Each end of a field rover's chassis has a hollow nose. This piece closes one side of it and joins the folded front cover to an upright post.

Datum is the M8 bolt that passes through the piece, the post and the chassis rail; sizes run forward and up. The 30 mm square post is centred on the datum and reaches from -245 to +228. The cover's outer face runs through (30, 255), (150, 75) and (150, -35). A deck beam lies above, its underside at 230 and its front face at 15. The deck's underside is at 260.

Small fittings are held by M4 screws at (120, -30) and (95, -5), with no access from behind. Scanner, bumper and hood load each side with 180 N at 3 g, about 240 mm forward. Hands reach the edges. Cover and post are mild steel. We need 20 a year.

I make it one flat plate of 4 mm S235, laser-cut and welded to cover and post. A folded side would need a flange and gain nothing, as 180 N is little for a plate over 400 mm high.

The front edge follows the cover's outer face, so the cover is welded to it all along. Below the cover the edge runs back to a foot 45 mm wide at the post's lower end. At the back it lies flush with the post.

The top is stepped. Under the deck beam it stops at 228, which leaves 2 mm. In front of the beam it rises to 255, 5 mm below the deck, to carry the cover's upper end. The step stands 2 mm clear of the beam.

The bolt gets a 9 mm hole. The M4 holes are tapped in the plate, and 4 mm gives more than five threads. The outline is brushed to 0.3 mm for hands and paint.

The model, in CadQuery:

```python
"""Nose cheek. x = 0 is the middle of its thickness, y points to the rear and z up. The origin lies at the foot, 15 in front of the M8 bolt and 245 below it.
The y and z values in the constants count from the rover's middle and from the ground."""

import cadquery as cq

EDGE_BREAK = 0.3  # on sheet and tube that a hand meets and that is too large to tumble
TUBE = 30
SPINE_Y = 930
POST_Y = SPINE_Y - TUBE / 2
LOWER_RAIL_Z, UPPER_RAIL_Z = 295, 525
DECK_RAIL_Z = 770
UNDER_RAIL = DECK_RAIL_Z - TUBE / 2
NOSE_T = 4
NOSE_LINE = [(-945, 780), (-1065, 600), (-1065, 490)]  # y, z of the cover's outside
NOSE_HOLES = [(-1035, 495), (-1010, 520)]

NOSE_FOOT = LOWER_RAIL_Z - TUBE / 2
NOSE_TOP = UNDER_RAIL - 2  # passes under the deck bearer


def make_nose_cheek(edge=EDGE_BREAK):
    side, (brow, top) = cq.Plane.named("YZ", origin=(0, SPINE_Y, -NOSE_FOOT)), NOSE_LINE[0]
    back = TUBE - SPINE_Y
    cheek = (
        cq.Workplane(side)
        .polyline([
            *NOSE_LINE,
            (brow, NOSE_FOOT),
            (back, NOSE_FOOT),
            (back, NOSE_TOP),
            (-SPINE_Y - 2, NOSE_TOP),
            (-SPINE_Y - 2, top),
        ])
        .close()
        .extrude(NOSE_T / 2, both=True)
    )
    if edge:
        cheek = cheek.faces("<X or >X").edges().chamfer(edge)
    bolt_hole = cq.Workplane(side).pushPoints([(-POST_Y, UPPER_RAIL_Z)]).circle(9 / 2).extrude(NOSE_T, both=True)
    nose_holes = cq.Workplane(side).pushPoints(NOSE_HOLES).circle(4 / 2).extrude(NOSE_T, both=True)
    return cheek.cut(bolt_hole).cut(nose_holes)


result = make_nose_cheek()
```
